Design the lengthwise ribs inside the belly of a tracked carrier. They take the blow when the belly lands on a stump, and they keep a 26 kg battery off the thin floor.

Datum: the top of the 2 mm belly sheet, at its front seam. Two cross tubes, each 40 mm wide, pass over the ribs with their centres 410 and 880 mm behind the seam. Their undersides are 25 mm above the sheet. A floor rib closes the space 901.7 mm behind the seam. The battery tray lies on top between the cross tubes.

The ribs lie on the centre line and 145 mm to each side. One rib alone must take 2.4 kN upward, midway between the cross tubes. The inside of the hull is dry and painted. We need 300 a year.

The rib has to fill the 25 mm between belly and cross tubes, so that a stump's push goes straight into the tubes. A 25 x 25 mm square tube does that without packing, and gives the tray a flat seat.

The clear span between the cross tubes is 430 mm. With 2.4 kN in the middle and no help from the end welds, the moment is 2.4 x 430 / 4 = 258 Nm. A wall of 1.2 mm gives about 820 mm³, so the stress is 315 MPa. Mild steel would yield; S355 holds, and the welds to tubes and sheet add to it.

The tube is sawn square to 901.7 mm, from the seam to the floor rib. It needs no holes: it is welded to the belly, both cross tubes, the floor rib and the tray, then painted with the hull.

CAD program (OpenSCAD, mm):

```openscad
// Keel rib.
//
// A sawn length of stock along z, with its mitres, here 0. z runs aft from the
// belly's front seam, and y points up. The origin is the middle of the tube's
// front end, 12.5 mm above the belly sheet.

$fn = 96;

TRACK_MID = 915;
PITCH = 38.1;  // ISO 1275 C212A double-pitch chain
SHOE_RISE = 12;  // from the pitch line to the shoes' backs, so that a tooth has room to push mud out
SHOE_H = 12;
TEETH = 16;
GROUND_LINKS = 26;
RAMP_LINKS = 9;
TOP_LINKS = 37;
TOOTH = 360 / TEETH;
APOTHEM = PITCH / 2 / tan(180 / TEETH);
WRAP = [for (k = [5:-1:1]) 180 - k * TOOTH];  // headings of the links that lie on the sprocket
RAMP_RUN = (TOP_LINKS - GROUND_LINKS) / 2 - sum([for (a = WRAP) cos(a)]);
RAMP = 2 * acos((sqrt(1 + 8 * RAMP_LINKS * (RAMP_LINKS + RAMP_RUN)) - 1) / (4 * RAMP_LINKS));  // closes the loop
RISE = concat([RAMP / 2], [for (i = [1:RAMP_LINKS]) RAMP], WRAP);
LOWER_RUN_Z = SHOE_H + SHOE_RISE;
UPPER_RUN_Z = LOWER_RUN_Z + PITCH * sum([for (a = RISE) sin(a)]);
SHAFT_Z = UPPER_RUN_Z - APOTHEM;  // sprocket and idler
SHAFT_Y = TRACK_MID + (TOP_LINKS - 1) * PITCH / 2;
SMALL_TUBE_W = 25;
SMALL_TUBE_H = 25;
SMALL_TUBE_WALL = 1.2;
SMALL_TUBE_R = 2.5;
NOSE_Y = 82;
BELLY_Z = 220;
KNUCKLE_Z = 365;
CHIN_Y = NOSE_Y + KNUCKLE_Z - BELLY_Z;
SEAM_Y = CHIN_Y + 43;
CHAIN_PITCH = 15.875;
CHAIN_TEETH = [14, 28];
CHAIN_LINKS = [44, 64];
CHAIN_R = [for (z = CHAIN_TEETH) z * CHAIN_PITCH / (2 * PI)];
MOTOR_Z = 316;
RIB_W = 20;

function sum(v) = v * [for (x = v) 1];

// Length of chain, less what lies on the sprockets.
function chain_free(links) = (links - sum(CHAIN_TEETH) / 2) * CHAIN_PITCH;

// Centre distance at which a drive chain of so many links is taut.
function chain_centres(links) =
    let (free = chain_free(links))
    (free + sqrt(pow(free, 2) - 8 * pow(CHAIN_R[1] - CHAIN_R[0], 2))) / 4;

MOTOR_Y = [for (n = CHAIN_LINKS) SHAFT_Y - sqrt(pow(chain_centres(n), 2) - pow(SHAFT_Z - MOTOR_Z, 2))];
RIB_PITCH = MOTOR_Y[0] - MOTOR_Y[1];
RIB_Y = [for (k = [1, 0, -1]) sum(MOTOR_Y) / 2 + k * RIB_PITCH];
length = RIB_Y[2] - RIB_W / 2 - SEAM_Y;

module rounded_rectangle(w, h, r) {
    offset(r = r)
        square([w - 2 * r, h - 2 * r], center = true);
}

module box_section(w, h, wall, r) {
    difference() {
        rounded_rectangle(w, h, r);
        rounded_rectangle(w - 2 * wall, h - 2 * wall, r - wall);
    }
}

linear_extrude(height = length)
    box_section(SMALL_TUBE_W, SMALL_TUBE_H, SMALL_TUBE_WALL, SMALL_TUBE_R);
```
